Users push branches, often forked and bent, into the feed tube of a garden chipper. This part widens the tube's upper end and carries the rubber flap that closes it.

Datum: centre of the flap, in the plane of the mouth. "Down" is toward the tube's floor.
- The flap and its clamping frame are 194 mm square with 66 mm corner radii. Four M6 bolts sit 88 mm above, below, left and right of the datum.
- The tube ends 64 mm behind the mouth. Inside it measures 112 mm from floor to roof, both half-round, and 99 mm across, its centre is 22.5 mm down from the datum, and its wall is 1.5 mm.
- The mouth must be at least 140 mm wide and high inside.
- Branches slide along the floor and must not catch there.
- Someone may lean on the rim with 250 N.
- Rain and sap; 3,000 a year.

A funnel with a flange in one piece calls for a pressing: DC01, 1.5 mm like the tube it is welded to. It is drawn, struck again to tighten the bend into the flange, trimmed and pierced, then powder coated after welding.

The mouth is 156 mm wide and high inside. Three sides flare, the roof by 45 mm and each flank by 28.5 mm over the 64 mm depth. The floor does not flare: it runs straight on into the tube, so a branch finds no ledge along the floor's middle. That leaves the lower wall without draft, which the press tool has to cope with.

To both sides of the middle the corners follow the tube too. They widen from a radius of 48 mm at the mouth to 49.4 mm at the tube's end, where the tube's floor is half-round with 49.5 mm. Corners of 47 mm there would leave the tube's edge standing up to 1 mm into the branch's way; with 49.4 mm it stands out by 0.04 mm, too little to catch a branch.

The flange follows the frame's outline and is about 19 mm wide, enough for the M6 bolts with 9 mm from hole centre to edge. It also stiffens the rim against a leaning hand. The bend into the flange has an inside radius of 3 mm, two thicknesses, so that branches meet a rounded lip. Drawn straight over so tight a radius, the sheet would tear: the draw takes about 9 mm, six thicknesses, and the second stroke sets it down to 3 mm.

The part in FreeCAD (millimetres):

```python
"""Cone bell. The origin is the datum, with the flange's back on z = 0; z points out of the mouth, and the tube's floor is toward -x."""

import math
import FreeCAD as App
import Part
from FreeCAD import Vector

CLEAR = {4: 4.5, 6: 6.6, 8: 9, 12: 13}  # clearance holes
CONE_R = 49.5
CONE_LAP = 12
CONE_T = 1.5
BELL_L, BELL_HALF, BELL_BEND = 64, 78, 3
MOUTH_W, MOUTH_R, MOUTH_BAND, MOUTH_BOLT = 194, 66, 18, 88


def sin(angle): return math.sin(math.radians(angle))


def cos(angle): return math.cos(math.radians(angle))


def tan(angle): return math.tan(math.radians(angle))


def polar(r, angle): return r * cos(angle), r * sin(angle)


def wall_section(z, walls, radius, inset, slopes=(0, 0, 0, 0)):
    """Left, right, front and back wall at z, each moved in by inset square to its slope."""
    moves = [inset * math.hypot(1, s) for s in slopes]
    sides = (walls[0] + moves[0], walls[1] - moves[1], walls[2] + moves[2], walls[3] - moves[3])
    arcs = []
    for i, j, angle in ((0, 2, 180), (1, 2, 270), (1, 3, 0), (0, 3, 90)):
        across = inset * math.hypot(1, (slopes[i] + slopes[j]) * cos(45))
        r = radius - ((moves[i] + moves[j]) * cos(45) - across) / tan(22.5)
        dx, dy = polar(r * math.sqrt(2), angle + 45)
        x, y = sides[i] - dx, sides[j] - dy
        arcs.append([Vector(x + px, y + py, z) for px, py in (polar(r, angle + a) for a in (0, 45, 90))])

    edges = []
    last = arcs[-1][2]
    for start, middle, end in arcs:
        edges.append(Part.LineSegment(last, start).toShape())
        edges.append(Part.Arc(start, middle, end).toShape())
        last = end
    return Part.Wire(edges)


MOUTH_HOLES = [polar(MOUTH_BOLT, 90 * k) for k in range(4)]


def bell_form(inset):
    """The bell's inside (inset 0) or outside (inset -CONE_T), with the sheet's plane above it. It flares on all sides but the lower."""
    top, r = CONE_T + inset, MOUTH_R - MOUTH_BAND
    spread = ((BELL_HALF - CONE_R - CONE_LAP / 2) * 2 / BELL_L, (BELL_HALF - CONE_R) / BELL_L)
    widening = (CONE_R - 0.1 - r) / BELL_L  # the corners run out to the tube's half-round, but for a sliver of flat between them
    sections = [
        wall_section(z, (-BELL_HALF, BELL_HALF + z * spread[0], -BELL_HALF - z * spread[1], BELL_HALF + z * spread[1]),
                     r - z * widening, inset, (0, *spread, spread[1]))
        for z in (top, -BELL_L - 0.1)  # any deeper, the corners would cross
    ]
    sheet = Part.makeBox(2 * MOUTH_W, 2 * MOUTH_W, 20, Vector(-MOUTH_W, -MOUTH_W, top))
    rim = App.BoundBox(-MOUTH_W / 2, -MOUTH_W / 2, top - 0.1, MOUTH_W / 2, MOUTH_W / 2, top + 0.1)
    form = Part.makeLoft(sections, True, True).fuse(sheet)
    return form.makeFillet(BELL_BEND + CONE_T + inset, [e for e in form.Edges if rim.isInside(e.BoundBox)])


def mouth_plate(z, t):
    plate = Part.makeBox(MOUTH_W, MOUTH_W, t, Vector(-MOUTH_W / 2, -MOUTH_W / 2, z))
    plate = plate.makeFillet(MOUTH_R, [e for e in plate.Edges if e.BoundBox.ZLength > t / 2])
    holes = [Part.makeCylinder(CLEAR[6] / 2, t + 2, Vector(x, y, z - 1)) for x, y in MOUTH_HOLES]
    return plate.cut(holes)


result = (
    bell_form(-CONE_T)
    .cut(bell_form(0))
    .common(mouth_plate(-BELL_L, BELL_L + 2 * CONE_T))
)
Part.show(result)
```
